- Locates and carries the upper edge of a switchgear drive's front cover. Two screws hold the lower edge. For service these come out, and the cover is lifted off its pins.
- Datum: the top of the frame's roof, a painted 4 mm steel sheet with a 5 mm hole for each pin.
- The cover's top lip is 1.5 mm steel. Its underside must lie 2 mm above the roof, and it has a 5.6 mm hole over each pin.
- The roof's front edge is 7.5 mm in front of the pin's axis. The lip ends 6.9 mm behind it.
- Load: about 3 kg of cover and fascia, shared by two pins.
- Indoor air, 3,000 pins a year.

The pin has three jobs at three heights, so it is a small stepped turning. Free-cutting steel suits that, since the load is only about 15 N a pin and nothing is welded. Zinc protects it.

- **In the roof:** a shank of 5.02 mm is pressed into the 5 mm hole through the full 4 mm. It needs no nut inside the drive and no heat near the paint.
- **Under the lip:** a collar 10 mm across and 2 mm high sets the gap and carries the cover. Its 5 mm radius stays inside both the roof's front edge and the lip's rear edge. It also stops the pin when it is pressed in.
- **In the lip:** a 5 mm stub stands 1.5 mm high, flush with the lip's top. Lifting the cover a little more than that frees it. The 0.3 mm of play all round lets both holes find their pins.

The model, in FreeCAD:

```python
"""Cover pin."""

import FreeCAD as App
import Part
from FreeCAD import Vector

PIN_TIGHT = 0.02
FRAME_T = 4
FRAME_Z = (52, 493)
COVER_T = 1.5
COVER_Z = (54, 496.5)
COVER_PIN_D = 5


def turn(*corners):
    """Revolves a half section of corners (radius, height) about z."""
    points = [Vector(r, 0, z) for r, z in corners]
    face = Part.Face(Part.makePolygon(points + points[:1]))
    return face.revolve(Vector(0, 0, 0), Vector(0, 0, 1), 360)


def steps(start, *lengths, lead=0.5):
    """A turned piece along z: each (diameter, up to) in turn, with chamfered ends."""
    edge, z = [], start
    for d, end in lengths:
        edge += [(d / 2, z), (d / 2, end)]
        z = end
    first, last = edge[0][0], edge[-1][0]
    return turn((0, start), (first - lead, start), (first, start + lead), *edge[1:-1], (last, z - lead), (last - lead, z), (0, z))


lip = COVER_Z[1] - FRAME_Z[1]
pin = steps(-FRAME_T, (COVER_PIN_D + PIN_TIGHT, 0), (10, lip - COVER_T), (COVER_PIN_D, lip), lead=0.3)

result = pin
Part.show(result)
```
